- First gear of a toy's wheel drive, on the motor's shaft.
- Datum: the motor's front face.
- Shaft: 1.0 mm, knurled, standing out 2.6 mm.
- Mating gear: 34 teeth, module 0.3, 20 degrees, profile shift -0.3; axis 6.9 mm away; its teeth lie 0.3 to 1.5 mm from the face.
- The housing leaves a round space of 3.2 mm beyond the teeth, up to 4.2 mm from the face.
- Torque 0.12 mN m at 17,500 rpm; 0.55 mN m stalled. It must not rub on the motor, creep along the shaft or slip.
- Greased, indoors.
- Two a toy, 200,000 a year.

The centre distance fixes the tooth count: 2 x 6.9 / 0.3 = 46, less 34, leaves 12. So few teeth would be undercut at 20 degrees, and a profile shift of +0.3 just avoids that and matches the mate's -0.3.

Stalled, the tooth force is only 0.55 / 1.8 = 0.3 N, so moulded acetal is ample and runs quietly. The teeth are 1.5 mm wide and overlap the mate by 0.15 mm at each end.

Grip on the shaft needs more length than the teeth give. A 2.4 mm hub carries the bore on to a depth of 2.45 mm, 0.08 mm tight over the knurl. The bore is blind: the shaft's end stops on a 0.8 mm cap, which leaves the teeth 0.15 mm clear of the motor without a gauge at assembly. The mould's gate sits on that cap, away from the teeth; the pinion ends 3.4 mm from the face, so its stub has 0.8 mm of room.

CAD program (build123d, mm):

```python
"""Motor pinion. Its blind bore stops on the shaft's end, which leaves the teeth clear of the motor.
z = 0 is the teeth's near end, 0.15 mm in front of the motor's face; z runs away from the motor."""

from math import acos, cos, degrees, pi, radians, sin, tan
from build123d import *

UP = (Align.CENTER, Align.CENTER, Align.MIN)
DRAFT = 1.0
MODULE = 0.3
PINION_TEETH = 12
SHIFT = 0.3
BACKLASH = 0.06
OUTPUT_HUB_D = 2.4
MOTOR_PINION_W = 1.5
END_PLAY = 0.15
PRESS = 0.08
CAP_T = 0.8
SHAFT_D = 1.0
MOTOR_SHAFT_L = 2.6


def polar(r, angle, about=(0, 0)):
    return about[0] + r * cos(radians(angle)), about[1] + r * sin(radians(angle))


def boss(places, d, z0, z1, mode=Mode.ADD, taper=DRAFT):
    """Round bosses of diameter d at z1, which widen by their draft toward z0."""
    root = d / 2 + abs(z1 - z0) * tan(radians(taper))
    with Locations(*[(x, y, min(z0, z1)) for x, y in places]):
        Cone(*((root, d / 2) if z1 > z0 else (d / 2, root)), abs(z1 - z0), align=UP, mode=mode)


def bore(places, d, mouth, end, lead=0.2):
    """Straight holes from the height mouth to the height end, with a lead-in."""
    way = 1 if end > mouth else -1
    with Locations(*[Plane((x, y, mouth), z_dir=(0, 0, way)) for x, y in places]):
        Cylinder(d / 2, abs(end - mouth), align=UP, mode=Mode.SUBTRACT)
        if lead:
            Cone(d / 2 + lead, d / 2, lead, align=UP, mode=Mode.SUBTRACT)


def teeth(count, shift, z):
    """An involute spur outline of 20 degrees at height z, with a tooth on +x."""
    pitch, pressure = MODULE * count / 2, radians(20)
    base, root, tip = pitch * cos(pressure), pitch - MODULE * (1.25 - shift), pitch + MODULE * (1 + shift)
    involute = lambda a: tan(a) - a
    half = lambda r: degrees((MODULE * (pi / 2 + 2 * shift * tan(pressure)) - BACKLASH / 2) / (2 * pitch) + involute(pressure) - involute(acos(min(base / r, 1))))
    radii = (root, (max(root, base) + tip) / 2 - 0.05, tip) if root > base - 0.15 else (base, pitch + 0.04, tip)
    edges = []
    for k in range(count):
        at = lambda r, way, tooth=k: Vector(polar(r, 360 * tooth / count + way * half(r)))
        for way in (-1, 1):
            edges.append(Edge.make_three_point_arc(*[at(r, way) for r in radii]))
            if radii[0] > root:
                edges.append(Edge.make_line(at(root, way), at(base, way)))
        edges += [Edge.make_line(at(tip, -1), at(tip, 1)), Edge.make_line(at(root, 1), at(root, -1, k + 1))]
    with BuildSketch(Plane.XY.offset(z)) as sketch:
        make_face(edges)
    return sketch.sketch


outline, depth = teeth(PINION_TEETH, SHIFT, 0), MOTOR_SHAFT_L - END_PLAY
with BuildPart() as part:
    extrude(outline, MOTOR_PINION_W, dir=(0, 0, 1))
    boss([(0, 0)], OUTPUT_HUB_D, MOTOR_PINION_W, depth + CAP_T)
    bore([(0, 0)], SHAFT_D - PRESS, 0, depth, 0.15)

result = part.part
```
